A key switch and a charging socket, both for 22 mm holes, must sit sunk in the side door of a driverless carrier, 54 mm apart, so that nothing catches on a stand as it drives through. The door is 1.5 mm sheet with an opening of 121 x 71 mm and 6.5 mm corner radii; behind it, M4 studs stand 45 mm to each side of the opening's centre and 44 mm above and below, with weld flanges 5.5 mm across and 1 mm high. The key stands 41 mm off the face that its switch is mounted on, and fingers must reach round it. Two hundred are needed a year, for dry halls.

The key decides the depth: a floor 42 mm behind the door's face keeps it 1 mm inside. A tub that deep, with a flange and two round holes, all opens in one direction, so it is moulded in ABS with a simple two-part tool. The wall is 3 mm and the sides have 1.5° of draft.

The tub's rim, 120 x 70 mm, passes through the door's opening and ends flush with its face. The flange, 128 x 100 mm, lies against the back of the sheet and goes over the four studs. Small recesses clear their weld flanges, so it sits flat. A 1.5 mm round where the back of the flange meets the tub relieves the corner that a push on the charging plug would load; a pull only presses the flange against the sheet.

The floor has two 22.4 mm holes, 54 mm apart, with room for fingers all round.

The model, in CadQuery:

```python
"""Switch pocket. Its rim lies flush with the door at Z = 0."""

import cadquery as cq


def corners(x, y):
    return [(-x, -y), (x, -y), (x, y), (-x, y)]


SKIN = 1.5  # the door's sheet
DRAFT = 1.5
CLEAR = {3: 3.4, 4: 4.5, 5: 5.5, 6: 6.6, 8: 9, 10: 11, 12: 13.5}
POCKET_SIZE = (120, 70)
POCKET_DEPTH = 42
POCKET_HOLE_X = 27
POCKET_STUDS = corners(45, 44)

POCKET_WALL = 3
POCKET_NECK = -SKIN - POCKET_WALL


def pocket_tub(inset):
    length, width = (size - 2 * inset for size in POCKET_SIZE)
    outline = cq.Sketch().rect(length, width).vertices().fillet(6 - inset)
    return (
        cq.Workplane(cq.Plane(origin=(0, 0, 0), xDir=(1, 0, 0), normal=(0, 0, -1)))
        .placeSketch(outline)
        .extrude(POCKET_DEPTH + POCKET_WALL - inset, taper=DRAFT)
        .faces("<Z")
        .edges()
        .fillet(POCKET_WALL + 1 - inset)
    )


# Room for the flanges of the weld studs behind a door whose face lies at Z = 0.
flange = (
    cq.Workplane("XY", origin=(0, 0, POCKET_NECK))
    .box(POCKET_SIZE[0] + 8, POCKET_SIZE[1] + 30, POCKET_WALL, centered=(True, True, False))
    .edges("|Z")
    .fillet(6)
    .faces(">Z")
    .workplane(origin=(0, 0, 0))
    .pushPoints(POCKET_STUDS)
    .cboreHole(CLEAR[4], 6, 1.2)
)

neck = cq.selectors.BoxSelector(
    (-POCKET_SIZE[0] / 2 - 1, -POCKET_SIZE[1] / 2 - 1, POCKET_NECK - 0.1),
    (POCKET_SIZE[0] / 2 + 1, POCKET_SIZE[1] / 2 + 1, POCKET_NECK + 0.1),
)

switch_holes = (
    cq.Workplane("XY", origin=(0, 0, -POCKET_DEPTH))
    .pushPoints([(POCKET_HOLE_X, 0), (-POCKET_HOLE_X, 0)])
    .circle(22.4 / 2)
    .extrude(-POCKET_WALL)
)

pocket = (
    pocket_tub(0)
    .union(flange)
    .edges(neck)
    .fillet(POCKET_WALL / 2)
    .cut(pocket_tub(POCKET_WALL))
    .cut(switch_holes)
)

result = pocket
```
